- Upper half of a clamp, inside a UAV's wing, for an 8 mm aluminium boom that must draw out forward.
- Origin: the boom's axis at the wing's leading edge; x aft, y sideways, z up.
- The lower half spans x = 22 to 62 and y = ±12. Its top face is at z = -0.5 and its underside at z = -7.5.
- Four 2.9 x 19 mm tapping screws enter the lower half at x = 28 and 56, y = ±8. They are driven from above through 6 mm holes in the wing skin.
- The skin's inner face is about 14 mm above the axis at the front screws and higher at the rear ones.
- The boom's instruments load the clamp with about 0.5 N m in bending at 4 g.

The cap has to squeeze the tube, not close on the lower half. Its underside is therefore at z = 0.5, which leaves a 1 mm gap for the screws to draw on.

It is printed in PA12: one is needed per aircraft, and printing forms the posts and half-round seat without a tool. The block matches the lower half at 40 × 24 mm and has 2 mm of material over the boom. A 0.8 mm flare at the front guides the tube in.

Four 7 mm posts rise to z = 11.5. With 19 mm screws, the points then end level with the lower half's underside and have 7 mm of thread in it. The heads also sit close under the skin's holes. The 3.2 mm bores let the screws pass freely.

Screw rows 28 mm apart turn 0.5 N m into a couple of about 18 N.

CAD program (CadQuery, mm):

```python
"""Boom cap."""

import cadquery as cq

BOOM_D = 8
CLAMP_X = 42
CLAMP_L = 40
CLAMP_W = 24
CLAMP_SPLIT = 0.5
CLAMP_TOP = 11.5
CLAMP_SCREWS = (28, 16)


def clamp_half(low, high):
    return cq.Workplane("XY", origin=(CLAMP_X, 0, low)).box(
        CLAMP_L, CLAMP_W, high - low, centered=(True, True, False)
    )


def boom_seat():
    r = BOOM_D / 2
    return (
        cq.Workplane("XY", origin=(CLAMP_X - CLAMP_L / 2, 0, 0))
        .moveTo(0, 0)
        .lineTo(0, r + 0.8)
        .lineTo(0.8, r)  # lead-in
        .lineTo(CLAMP_L, r)
        .lineTo(CLAMP_L, 0)
        .close()
        .revolve(360, (0, 0, 0), (1, 0, 0))
    )


cap = (
    clamp_half(CLAMP_SPLIT, BOOM_D / 2 + 2)
    .rarray(*CLAMP_SCREWS, 2, 2)
    .circle(3.5)
    .extrude(CLAMP_TOP - CLAMP_SPLIT)
    .copyWorkplane(cq.Workplane("XY", origin=(CLAMP_X, 0, CLAMP_TOP)))
    .rarray(*CLAMP_SCREWS, 2, 2)
    .hole(3.2)
    .cut(boom_seat())
)

result = cap
```
